Two upright steel panels, 5 mm thick, wall the crop channel of a forage header, and each is held by two of these supports standing on the 12 mm steel base plate. Each support takes one M8 bolt, 100 mm above the plate, square to the panel; the bolt's head is on the crop side and its 13 mm nut behind, where a socket must reach it. Crop pushes the panel back with up to 500 N at each bolt. With four on a machine and 150 machines a year, 600 are needed. They stand in sap and dust.

A 500 N push at 100 mm height gives 50 N m at the foot. A flat bar would need to be thick to resist that, while a 30 x 30 x 4 mm angle has a section modulus of about 850 mm³, which gives 59 MPa. An angle pushed along one leg also bends sideways, and that raises the peak to about 78 MPa, at the tip of the leg that points away from the crop. S235 yields at 235 MPa and is enough, and it welds directly to the base plate.

The angle is sawn to 120 mm, which leaves 20 mm above the bolt's centre. One leg lies flat behind the panel and the other points away from the crop.

The 9 mm hole is 18 mm from the angle's corner. That leaves 14 mm from its centre to the inner face of the other leg, room for a socket on the 13 mm nut, and 12 mm to the free edge. Sawing, one drilled hole and paint are all it needs.

The model, in OpenSCAD:

```openscad
// Post.

$fn = 96;

CLEAR_8 = 9;
POST_W = 30;
POST_T = 4;
POST_H = 120;
POST_GAUGE = 18;
POST_HOLE = 100;

eps = 0.01;

module post() {
    difference() {
        linear_extrude(POST_H)
            polygon([
                [0, 0], [POST_W, 0], [POST_W, POST_T],
                [POST_T, POST_T], [POST_T, POST_W], [0, POST_W]
            ]);

        translate([POST_GAUGE, -eps, POST_HOLE])
            rotate([-90, 0, 0])
                cylinder(d = CLEAR_8, h = POST_T + 2 * eps);
    }
}

post();
```
